The lid of a sorting robot's frame, 900 a year, carries a belt deck with its parcel, about 150 N, and the body shells. From a datum above the middle of the drive axle, on its underside (x forward, y left), it lies on six posts at (±182, ±89) and (85, ±140) with 9 x 2.4 spigots and M6 threads; it takes the deck's M3 screws at (±197, ±134) and 4 mm dowels at (±197, 55), M4 shell screws at (±50, ±164) and (±168, ±154), M4 screws of a contact block at (-211, ±66), and a 212 x 132 service opening at x = -76 with M3 lid screws 184 x 146 apart. A motor and its bracket hang through it at x = 115 to 193, y = -57 to 17, with a toothed belt at x = 203 to 215 out to y = -113; the shells' top is 360 wide with R89 corners from x = ±132, and the conveyor, 380 wide, turns at radius 22 about y = ±166, z = 38, where no gap may exceed 8 mm; rubber guards 9 thick are glued on the plate there, from x = ±126 to ±192.

This is a flat piece with many holes, so I laser-cut it from 2.66 mm 5052 sheet, bend it and powder coat it. The deck stands close to the end posts, which keeps its load's path through the sheet short.

Along each straight side a lip is bent up to 14 mm. It stiffens the long edge and leaves about 4.5 mm to the conveyor as it turns round its roller. The lips end at x = ±125, before the corners begin to curve. From there to the conveyor's edges at x = ±190 the bare sheet would leave 13.3 mm, enough for a finger, so the conveyor must not run without the rubber guards, which bring the gap down to between 4 and 6 mm.

The spigots are shorter than the sheet is thick, so the screws clamp the plate and not the spigot. Their holes are 9.4 mm. The shell holes are 4.8 mm, to take up the scatter of moulded parts. One deck dowel has a round hole and the other a slot along x, so the deck's length need not match exactly. The notch for the motor runs out through the front edge and widens there for the toothed belt.

The model, in CadQuery:

```python
"""Top plate. z = 0 is the underside. Its lips narrow the gap under the conveyor as far as x = ±125."""

from math import asin, cos, degrees, radians, sin, sqrt, tan
import cadquery as cq

SHEET = 3.04
TOP_SHEET = 2.66
TOP_BEND_R = 3
CLEAR = {2.5: 2.9, 3: 3.4, 4: 4.5, 5: 5.5, 6: 6.6}
CLINCH = {3: (4.2, 6.3, 1.5), 4: (5.4, 7.9, 2), 5: (6.4, 8.7, 2)}  # self-clinching nuts: shank, body, height
HALF_LENGTH, HALF_WIDTH, CORNER_R, BOW_R = 232, 186, 95, 900
SHELL_Z = 25
LEAN = 3
RIM_SCREW_INSET = 16
RIM_SCREW_X = 50
RIM_SCREW_ANGLE = 60
RIM_SCREW_HOLE = 4.8  # ISO 273 coarse, for the scatter of the shells' shrinkage
TRAY_Z = 20
END_POST = (182, 89)
MIDDLE_POST = (85, 140)
POST_L = 117
SPIGOT_HOLE = 9.4
HATCH_X = -76
HATCH_WINDOW = (212, 132)
HATCH_SCREW = (92, 73)
FLOOR_Z = TRAY_Z + SHEET
TOP_Z = FLOOR_Z + POST_L
PLATE_X = 193
PLATE_T = 8
COVER_X = 235
TOP_LIP_X, TOP_LIP_H = 125, 14
DECK_SCREW_Y = 134
DECK_DOWEL_Y = 55
DECK_DOWEL_HOLE = 4.2
TOP_NOTCH = (108, -70, 30, -128)  # the motor's notch from x, between two y; the toothed belt's to y
BLOCK_X = -211
TOWER_Y = 66
SIDES = (1, -1)
CORNER_Y = HALF_WIDTH - CORNER_R
CORNER_X = HALF_LENGTH - BOW_R + sqrt((BOW_R - CORNER_R) ** 2 - CORNER_Y ** 2)


def inset_at(z):
    """How far the leaning wall has come in at this height."""
    return (z - SHELL_Z) * tan(radians(LEAN))


def on_corner(radius, angle):
    return CORNER_X + radius * cos(radians(angle)), CORNER_Y + radius * sin(radians(angle))


def fourfold(*points):
    return [(e * x, s * y) for x, y in points for e in SIDES for s in SIDES]


def plan(inset):
    """The body's outline: straight sides, bowed ends, round corners."""
    r, x, y = CORNER_R - inset, HALF_LENGTH - inset, HALF_WIDTH - inset
    mid_x, mid_y = on_corner(r, 45)
    meet_x, meet_y = on_corner(r, degrees(asin(CORNER_Y / (BOW_R - CORNER_R))))
    return (
        cq.Workplane("XY")
        .moveTo(-CORNER_X, -y)
        .lineTo(CORNER_X, -y)
        .threePointArc((mid_x, -mid_y), (meet_x, -meet_y))
        .threePointArc((x, 0), (meet_x, meet_y))
        .threePointArc((mid_x, mid_y), (CORNER_X, y))
        .lineTo(-CORNER_X, y)
        .threePointArc((-mid_x, mid_y), (-meet_x, meet_y))
        .threePointArc((-x, 0), (-meet_x, -meet_y))
        .threePointArc((-mid_x, -mid_y), (-CORNER_X, -y))
        .close()
    )


RIM_SCREWS = [(RIM_SCREW_X, HALF_WIDTH - inset_at(TOP_Z) - RIM_SCREW_INSET), on_corner(CORNER_R - inset_at(TOP_Z) - RIM_SCREW_INSET, RIM_SCREW_ANGLE)]
POSTS = fourfold(END_POST) + [(MIDDLE_POST[0], s * MIDDLE_POST[1]) for s in SIDES]
BLOCK_SCREWS = [(BLOCK_X, s * TOWER_Y) for s in SIDES]
HATCH_SCREWS = [(HATCH_X + x, y) for x, y in fourfold(HATCH_SCREW)]
DECK_SCREWS = fourfold((PLATE_X + PLATE_T / 2, DECK_SCREW_Y))
DECK_DOWELS = [(e * (PLATE_X + PLATE_T / 2), DECK_DOWEL_Y) for e in SIDES]

inset = inset_at(TOP_Z) + TOP_BEND_R + TOP_SHEET
motor_x, right, left, belt_y = TOP_NOTCH
belt_x = PLATE_X + PLATE_T

notch = (
    cq.Workplane("XY")
    .polyline([(motor_x, left), (motor_x, right), (belt_x, right), (belt_x, belt_y), (COVER_X, belt_y), (COVER_X, left)])
    .close()
    .extrude(TOP_SHEET)
)
plate = (
    plan(inset)
    .extrude(TOP_SHEET)
    .cut(notch)
    .edges("|Z")
    .edges(cq.selectors.BoxSelector((0, belt_y - 1, -1), (COVER_X, left + 1, TOP_SHEET + 1)))
    .fillet(2)
)

# each lip begins where its bend leaves the flat sheet
bend_y, bend_z = HALF_WIDTH - inset, TOP_SHEET + TOP_BEND_R
outer_r = TOP_BEND_R + TOP_SHEET
diagonal = sqrt(0.5)
lip = (
    cq.Workplane("YZ")
    .moveTo(bend_y, 0)
    .threePointArc((bend_y + outer_r * diagonal, bend_z - outer_r * diagonal), (bend_y + outer_r, bend_z))
    .lineTo(bend_y + outer_r, TOP_LIP_H)
    .lineTo(bend_y + TOP_BEND_R, TOP_LIP_H)
    .lineTo(bend_y + TOP_BEND_R, bend_z)
    .threePointArc((bend_y + TOP_BEND_R * diagonal, bend_z - TOP_BEND_R * diagonal), (bend_y, TOP_SHEET))
    .close()
    .extrude(TOP_LIP_X, both=True)
)
plate = plate.union(lip).union(lip.mirror("XZ"))

window = (
    cq.Workplane("XY")
    .center(HATCH_X, 0)
    .rect(*HATCH_WINDOW)
    .extrude(TOP_SHEET)
    .edges("|Z")
    .fillet(6)
)
plate = plate.cut(window)

for points, d in (
    (POSTS, SPIGOT_HOLE),
    (fourfold(*RIM_SCREWS), RIM_SCREW_HOLE),
    (BLOCK_SCREWS, CLEAR[4]),
    (DECK_SCREWS + HATCH_SCREWS, CLINCH[3][0]),
    (DECK_DOWELS[:1], DECK_DOWEL_HOLE),
):
    plate = plate.cut(cq.Workplane("XY").pushPoints(points).circle(d / 2).extrude(TOP_SHEET))

slot = cq.Workplane("XY").pushPoints(DECK_DOWELS[1:]).slot2D(1 + DECK_DOWEL_HOLE, DECK_DOWEL_HOLE).extrude(TOP_SHEET)
result = plate.cut(slot)
```
